When a prosthetic thumb closes, this link bends its end joint a little further. Datum: the thumb's pivot on the moving segment; x toward the tip, y away from the palm.

- Rear pin: 2 mm, hardened, 5.6 mm from the pivot. It stands 30° above x in the middle pose, and moves between 16° (open) and 56° (closed).
- Front pin: 2 mm, in the thumb's tip, at x 45.5, y −2.3 in the middle pose.
- The drive's housing and motor lie above y 4.2 from x 7 on. The link mustn't touch them in any pose.
- The tip's slot is 2.4 mm wide and leaves 2.5 mm round the pin's centre.
- Pull: 73 N with the motor at its limit and the thumb closed, where it is highest.
- No room for bushes; it should last without play.
- Quantity: 200 a year.

A flat part with two holes calls for laser cutting, with the holes reamed afterwards to 2.05 mm. I choose hard 301 strip, 2 mm thick, because the eyes run straight on steel pins. The pressure is 73 / (2 × 2) = 18 MPa, and the link keeps 0.2 mm of play on each side in the tip's slot.

The pins are 40.97 mm apart. A straight bar would foul the drive: with the thumb closed, the rear pin rises to y 4.6, and a 3.2 mm bar would reach about y 5.6 where the housing begins. So the link drops 2.5 mm toward the palm just ahead of the rear pin, runs on and comes back gradually to the front one.

The bow adds bending, 73 N × 2.5 mm = 183 N mm. On a 3.2 × 2 mm section that is 54 MPa, plus 11 MPa of tension, which is little for this steel. The eyes have a 2.2 mm radius and so turn freely in the 2.5 mm room.

The part in build123d (millimetres):

```python
"""Thumb link.

The origin is the rear pin's centre, at half the thickness, and not the thumb's pivot.
x runs to the front pin, and y points away from the palm.
"""

import math
from build123d import *

RUN = 0.05  # play of a pin in a link
LINK_T, LINK_PIN_D, LINK_W, EYE_R = 2, 2, 3.2, 2.2
HORN_R = 1.8
HOOK_HOLE = 1.5
HORN_END, HORN_END_R = 8, 1.3  # for links with a horn; this one has none
THUMB_ANCHOR_R, THUMB_ANCHOR_ANGLE = 5.6, 30
THUMB_LINK_PIN = (45.5, -2.3)


def polar(r, degrees):
    return Vector(r * math.cos(math.radians(degrees)), r * math.sin(math.radians(degrees)))


THUMB_ANCHOR = polar(THUMB_ANCHOR_R, THUMB_ANCHOR_ANGLE)
THUMB_LINK = Vector(THUMB_LINK_PIN) - THUMB_ANCHOR
length = THUMB_LINK.length
bow = [(4.2, -2.5), (16, -2.5)]
anchor_d = LINK_PIN_D
horn = None

with BuildPart() as link:
    with BuildSketch():
        with BuildLine(mode=Mode.PRIVATE) as spine:
            FilletPolyline((0, 0), *bow, (length, 0), radius=6)
        SlotArc(spine.wire(), LINK_W)
        if horn:
            SlotCenterPoint(horn / 2, horn, 2 * HORN_R)
            SlotCenterPoint(horn.normalized() * HORN_END / 2, horn.normalized() * HORN_END, 2 * HORN_END_R)
            with Locations(horn):
                Circle(HOOK_HOLE / 2, mode=Mode.SUBTRACT)
        Circle(EYE_R + (anchor_d - LINK_PIN_D) / 2)
        with Locations((length, 0)):
            Circle(EYE_R)
            Circle((LINK_PIN_D + RUN) / 2, mode=Mode.SUBTRACT)
        Circle((anchor_d + RUN) / 2, mode=Mode.SUBTRACT)
    extrude(amount=LINK_T / 2, both=True)

result = link.part
```
